I need the clockwise propeller (seen from above) for a racing quadcopter. It should give 9 N at 26,000 rpm, from a motor that has 0.09 N m to spare for it. Race rules cap the diameter at 127 mm, and the nearest fixed object, a screw head, is 65 mm from the axis.

It stands on a flat seat 13 mm across, over a 5 mm stud 13.5 mm tall, and is clamped by a locknut 5.2 mm high with an 11.2 mm flange. Friction on the seat drives it.

It will hit gates and ground every day. It should bend and go on flying if it can, and be cheap when it can't. If you mould it, our presses fill no wall under 1 mm. 4,000 a year, before spares.

Thrust grows steeply with diameter, so I use the full 127 mm, and three blades to load the disc well. It is moulded in polycarbonate, which bends a long way before it breaks.

From about 50 mm radius outward the blade has 100 mm of pitch. Further in the pitch falls, so that the blade stays within the height of the 7 mm hub. The hub leaves room for the whole locknut on the stud.

Thin blades fly better, but no wall under 1 mm fills, so I keep to 1.1 mm, measured upright; square to the pitched blade that leaves at least 1.01 mm. The sections hold that to near their edges, then run out in a round nose and a tapered tail, 0.35 mm thick on the outer part. Toward the hub the blade thickens from 1.1 to 2 mm, then flares.

A blade weighs about 0.9 g at 33 mm radius, so at full speed it pulls with some 220 N. Over 20 mm² near the root that is 11 MPa; thrust, 3 N a blade some 35 mm further out, on a section modulus of about 5 mm³, adds some 21 MPa in bending. Together that is 32 MPa. Polycarbonate yields near 60 MPa. Thrust itself needs a test stand.

The part in build123d (millimetres):

```python
"""Propeller CW."""

import functools
import math
from build123d import *

PROP_R, HUB_D, HUB_H, HUB_BORE, HUB_R, BLADES = 63.5, 13, 7, 5.03, 0.5, 3
ROOT_ROWS = [(2.8, 4.5, 4.4, -5, 1.4, 4.9, 1.4), (5.2, 4.7, 4.8, -5.3, 1.1, 4.3, 1.2), (7.6, 5, 5.4, -5.8, 0.85, 3, 1), (10, 5.3, 5.85, -6.1, 0.7, 2.3, 0.85)]  # it flares into the hub
BLADE_ROWS = [(12.5, 5.6, 6.1, -6.4, 0.6, 2.05, 0.8), (19, 6.4, 6.25, -6.8, 0.5, 1.8, 0.7), (26, 7, 6.3, -6.6, 0.55, 1.6, 0.6), (34, 7.1, 6.3, -6.1, 1, 1.4, 0.45),
              (42, 6.3, 6.2, -5.5, 1.9, 1.3, 0.35), (50, 5.2, 6.1, -4.7, 2.9, 1.2, 0.35), (57, 4.2, 6, -3.9, 3.7, 1.1, 0.35), (64, 3, 5.9, -3, 4.4, 1.1, 0.35)]
BLADE_BACK = ((0.36, 1), (0.58, 0.75))  # share of the chord, share of the swell
BLADE_LEAST, BLADE_NOSE, BLADE_TAIL = 1.1, 0.7, 1.1  # the least wall allowed, and the lengths over which nose and tail run out, as multiples of the section's own least wall
BLADE_BELLY, TIP_L, TIP_W = 0.25, 4, 4.4
DRAFT = 0.6
ON_Z = (Align.CENTER, Align.CENTER, Align.MIN)


def level(z):
    return Plane.XY.offset(z)


def slope(angle):
    return math.tan(math.radians(angle))


def blade_section(row, hand):
    """An aerofoil with a round nose, a nearly flat belly and a trailing edge that tapers to a thin land."""
    r, lead_y, lead_z, trail_y, trail_z, thick, land = row
    lead, trail, up = Vector(hand * lead_y, lead_z), Vector(hand * trail_y, trail_z), Vector(0, 1)
    chord, least = trail - lead, max(BLADE_LEAST, 0.65 * thick)
    stations = ((BLADE_NOSE * least / chord.length, 0), *BLADE_BACK, (1 - BLADE_TAIL * least / chord.length, 0))
    with BuildSketch(Plane.YZ.offset(r)) as sketch:
        with BuildLine():
            for way, share in ((up, 1 - BLADE_BELLY), (-up, BLADE_BELLY)):
                face = Spline([lead + chord * s + way * (land / 2 + (least - land + (thick - least) * h) * share) for s, h in stations])
                TangentArc(face @ 0, lead + way * land / 2, tangent=-(face % 0))
                TangentArc(face @ 1, trail + way * land / 2, tangent=face % 1)
            for edge in (lead, trail):
                Line(edge - up * land / 2, edge + up * land / 2)
        make_face()
    return sketch.sketch


@functools.cache
def blade(hand, rounded=True):
    with BuildPart() as part:
        for rows in (ROOT_ROWS + BLADE_ROWS[:1], BLADE_ROWS):
            loft([blade_section(row, hand) for row in rows])
        if rounded:
            with BuildSketch(level(-2)):
                Rectangle(PROP_R - TIP_L, 30, align=(Align.MIN, Align.CENTER))
                with Locations((PROP_R - TIP_L, 0)):
                    Ellipse(TIP_L, TIP_W)
            extrude(amount=HUB_H + 4, mode=Mode.INTERSECT)
    return part.part


hand = -1

with BuildPart() as prop:
    Cone(HUB_D / 2, HUB_D / 2 - HUB_H * slope(DRAFT), HUB_H, align=ON_Z)
    fillet(prop.edges().group_by(Axis.Z)[-1], HUB_R)
    with PolarLocations(0, BLADES):
        add(blade(hand))
    Cylinder(HUB_BORE / 2, HUB_H, align=ON_Z, mode=Mode.SUBTRACT)

result = prop.part
```
